Seal the door of a switchgear cabinet on a machine that works in wet concrete dust. The door is a flat steel sheet and comes off for service.

Measure from the cabinet's centre line and lower edge. At each side the flat sealing face starts 153 mm from the centre line. Along it stand M6 weld nuts, centred at 168 mm and 12.7 mm over their corners. At the bottom the face runs from 0 to 20 mm, and at the top from 340 to 360 mm. These two faces end 147 mm from the centre line; between them and the side faces, the bend of the sheet leaves a groove up to 6 mm deep. The closed door bears on the nuts and leaves a gap of exactly 5 mm.

Two ventilation units in the door need the area within 112 mm of the centre line, between 33 and 332 mm height. 150 a year.

With the gap fixed at 5 mm, the free thickness sets the squeeze. Closed-cell sponge rubber 8 mm thick is pressed down by 3 mm, or 38 percent. That takes up unevenness in sheet metal, and closed cells do not soak up water.

The seal is a single frame, 320 mm wide and 356 mm high, with a band 16 mm wide. Its outer edge lies 160 mm from the centre line, just inside the nuts, and covers 7 mm of the flat face at each side. Top and bottom bands lie within the height of the 20 mm faces, but cross the groove at all four corners. The sponge can swell only 3 mm into its 6 mm, so water and dust get in under the seal wherever a groove stays open. The cabinet's designer is therefore asked to have all four, each 6 mm wide and 20 mm long, welded full and ground flush with the faces before painting. The seal then lies on flat steel at the corners too, with the same squeeze of 3 mm, and can stay a plain flat frame.

Cutting it in one piece leaves no corner joints to leak. It is glued to the door, so it comes away with it and cannot be knocked off while someone works in the cabinet.

CAD program (CadQuery, mm):

```python
"""Door gasket."""

import cadquery as cq

CABINET = (300, 150, 360)
GASKET_T = 8
GASKET_W = 16
GASKET_OVER = 10

GASKET_SPAN = (2, CABINET[2] - 2)

width = CABINET[0] + 2 * GASKET_OVER
height = GASKET_SPAN[1] - GASKET_SPAN[0]
middle = (0, sum(GASKET_SPAN) / 2, 0)

opening = (
    cq.Workplane("XY", origin=middle)
    .rect(width - 2 * GASKET_W, height - 2 * GASKET_W)
    .extrude(GASKET_T)
    .edges("|Z")
    .fillet(5)
)

gasket = (
    cq.Workplane("XY", origin=middle)
    .rect(width, height)
    .extrude(GASKET_T)
    .edges("|Z")
    .fillet(3)
    .cut(opening)
)

result = gasket
```
